This part closes the rear of a 50 mm air cylinder, lets the air in and stops the piston's return. We need 1,500 a year. Take the face that seats on the cylinder as zero.

Ahead of zero, the cylinder has a 52.8 mm counterbore 4.5 deep, whose first 1 mm is a ramp narrowing from 53.8 mm, then an M52 x 1 thread from 5 to 11.5. The piston's flat back, 48.6 mm across, must come to rest 12 ahead. From it a boss points rearward, 30 mm across at its root and 22 at its end, which lies 7.5 behind zero.

Air at 0.6 MPa comes through an R1/4 fitting, from the rear or the side as the user prefers; a plug shuts the other way. Some users bolt the tool up by two M6 screws in the rear face, 40 apart and 12 deep. Wasted air volume counts against us. Keep within 56 mm across, the width of the cylinder's square body, and 30 mm behind zero.

Pressure on the 52.8 mm seal pushes with 0.6 x 2,190 mm² = 1,310 N, which is light work for a fine thread in 6061-T6. The cap is turned in two chuckings, milled and anodised.

The spigot is 12 mm long, so its end face is the piston's stop. An O-ring of 49.5 x 2 sits in a 49.6 mm groove between the thread and a 52.7 mm pilot. The counterbore squeezes it by 20%, and the pilot centres the cap.

A 33 mm recess and a 28 mm dish, 8.5 deep, follow the boss and leave 1 mm behind it, so little air is wasted. The rear port runs straight into the dish, and the side port breaks into its edge.

The side port's 14 mm mouth sets the length: 20 mm leaves 3.5 and 2.5 mm beside it. The M6 holes lie well round from that port. Two flats 45 mm apart take a spanner.

The model, in CadQuery:

```python
"""Cap. z = 0 is the face that seats on the body; the flats face y, and the side port's angle counts from +x."""

from math import radians, tan
import cadquery as cq


def tand(angle):
    return tan(radians(angle))


LEAD_IN = 0.5
POINT_ANGLE = 118
SIDE = 56
HALF = SIDE / 2
CAP_THREAD_D = 52
SEAL_BORE_D = 52.8
CAP_D = 55
CAP_LENGTH = 20
CAP_EDGE_R = 1.5
SPIGOT_CHAMFER = 0.8
COLLAR_LENGTH = 2.5
CAP_FLATS = 45
FLAT_LENGTH = 15
FLAT_ROOT_R = 4
SPIGOT_LENGTH = 12
PILOT_D, PILOT_LENGTH = SEAL_BORE_D - 0.1, 1.5  # centres the cap and keeps the seal off the ramp
RECESS_D = 33
DISH_D, DISH_DEPTH = 28, 8.5  # takes the piston's boss; both ports open into it
CAP_GROOVE_D, CAP_GROOVE_WIDTH = 49.6, 2.8  # squeezes the ring by 20%
CAP_GROOVE_END = PILOT_LENGTH + CAP_GROOVE_WIDTH
PORT_D = 13.157
PORT_DRILL = 11.8
PORT_SINK = 14
SIDE_PORT_Z, SIDE_PORT_ANGLE = 10.5, 15
SIDE_PORT_DEPTH, SIDE_PORT_DRILL_DEPTH = 13.1, 15.5
REAR_D, REAR_PITCH, REAR_DEPTH, REAR_DRILL_DEPTH, REAR_SINK = 6, 1, 12, 15, 7
REAR_SPAN, REAR_ANGLE = 40, -45


def point_length(d):
    return d / 2 / tand(POINT_ANGLE / 2)


def turned(profile):
    """A half section (r, z) revolved about z."""
    return cq.Workplane("XZ").polyline(profile).close().revolve(360, (0, 0, 0), (0, 1, 0))


def tapped_hole(d, depth, drill, drill_depth, sink):
    """The room of a countersunk blind thread that enters at z = 0."""
    return turned([(0, 0), (sink / 2, 0), (d / 2, (d - sink) / 2), (d / 2, -depth), (drill / 2, -depth),
                   (drill / 2, -drill_depth), (0, -drill_depth - point_length(drill))])


thread_r, lead = CAP_THREAD_D / 2, SPIGOT_CHAMFER
rear_hole = tapped_hole(REAR_D, REAR_DEPTH, REAR_D - REAR_PITCH, REAR_DRILL_DEPTH, REAR_SINK)
side_port = tapped_hole(PORT_D, SIDE_PORT_DEPTH, PORT_DRILL, SIDE_PORT_DRILL_DEPTH, PORT_SINK)
cap = turned([
    (PORT_D / 2, DISH_DEPTH), (DISH_D / 2, DISH_DEPTH), (DISH_D / 2, 0),
    (RECESS_D / 2, 0), (RECESS_D / 2, LEAD_IN - SPIGOT_LENGTH),
    (RECESS_D / 2 + LEAD_IN, -SPIGOT_LENGTH), (thread_r - lead, -SPIGOT_LENGTH),
    (thread_r, lead - SPIGOT_LENGTH), (thread_r, -CAP_GROOVE_END),
    (CAP_GROOVE_D / 2, -CAP_GROOVE_END), (CAP_GROOVE_D / 2, -PILOT_LENGTH),
    (PILOT_D / 2, -PILOT_LENGTH), (PILOT_D / 2, 0), (HALF, 0),
    (HALF, COLLAR_LENGTH), (CAP_D / 2, COLLAR_LENGTH), (CAP_D / 2, CAP_LENGTH),
    (PORT_SINK / 2, CAP_LENGTH), (PORT_D / 2, CAP_LENGTH - (PORT_SINK - PORT_D) / 2),
])
cap = cap.faces(">Z").edges(cq.selectors.RadiusNthSelector(-1)).fillet(CAP_EDGE_R)

# Spanner flats
flats = (
    cq.Workplane("XY", origin=(0, 0, CAP_LENGTH))
    .rarray(1, CAP_FLATS + CAP_LENGTH, 1, 2)
    .box(SIDE, CAP_LENGTH, 2 * FLAT_LENGTH)
    .edges("|X")
    .fillet(FLAT_ROOT_R)
)
cap = cap.cut(flats)

for angle in (REAR_ANGLE, REAR_ANGLE + 180):
    cap = cap.cut(rear_hole.translate((REAR_SPAN / 2, 0, CAP_LENGTH)).rotate((0, 0, 0), (0, 0, 1), angle))

cap = cap.cut(
    side_port.rotate((0, 0, 0), (0, 1, 0), 90)
    .translate((CAP_D / 2, 0, SIDE_PORT_Z))
    .rotate((0, 0, 0), (0, 0, 1), SIDE_PORT_ANGLE)
)

result = cap
```
